A green signal light shines through a window in each rounded corner of a robot's sheet-steel skirt. Design the piece that spreads the light and closes the window from inside.

Take heights from the floor, and lengths along each flat from where the corner's curve ends. The skirt's inner radius is 53.5 mm through a quarter turn. The window runs round the curve from 142 to 160 mm high and 49 mm along both flats; on the flats it dips to 136 mm. A steel plate lies above, its underside at 164 mm. An LED tape, 12 mm wide, sits on your piece's inner face from 144 to 156 mm high.

It sees indoor dust, wiping and knocks on the skirt, and carries no load. Four corners a robot make 400 a year.

The light must look even, so the piece is opal acrylic, 2 mm thick. It is laser-cut as a strip about 188 x 31 mm and bent hot over a form.

Cold bending won't do. At this radius the surface would stretch by 2 / (2 x 52.5) = 1.9%, about 57 MPa at a modulus of 3,000 MPa, close to where acrylic cracks.

The outer radius is 53.45 mm, which leaves 0.05 mm for glue against the skirt. The strip spans 132 to 163 mm in height and 53 mm along each flat. That laps the window by 4 mm at the lowest dip and at the ends, and by 3 mm at the top, where the steel plate limits it to 1 mm of clearance. Both edges are straight, although the window isn't. One plain strip then bends without twisting, and fits every corner.

The part in CadQuery (millimetres):

```python
"""Corner diffuser."""

import math
import cadquery as cq

CORNER = 55
SKIN = 1.5
MAIN_PLATE_Z = (164, 172)
CORNER_LIGHT = [(0, 160), (49, 160), (39, 136), (17, 136), (13, 142), (0, 142)]  # along the flat from the corner's end, and height
LIGHT_T = 2
LIGHT_LAP = 4

INSIDE = CORNER - SKIN
radius = INSIDE - 0.05
t = LIGHT_T
reach = CORNER_LIGHT[1][0] + LIGHT_LAP
z = (CORNER_LIGHT[2][1] - LIGHT_LAP, MAIN_PLATE_Z[0] - 1)

inner = radius - t
diagonal = math.sqrt(0.5)

result = (
    cq.Workplane("XY")
    .workplane(offset=z[0])
    .moveTo(-radius, reach)
    .lineTo(-radius, 0)
    .threePointArc((-radius * diagonal, -radius * diagonal), (0, -radius))
    .lineTo(reach, -radius)
    .lineTo(reach, -inner)
    .lineTo(0, -inner)
    .threePointArc((-inner * diagonal, -inner * diagonal), (-inner, 0))
    .lineTo(-inner, reach)
    .close()
    .extrude(z[1] - z[0])
)
```
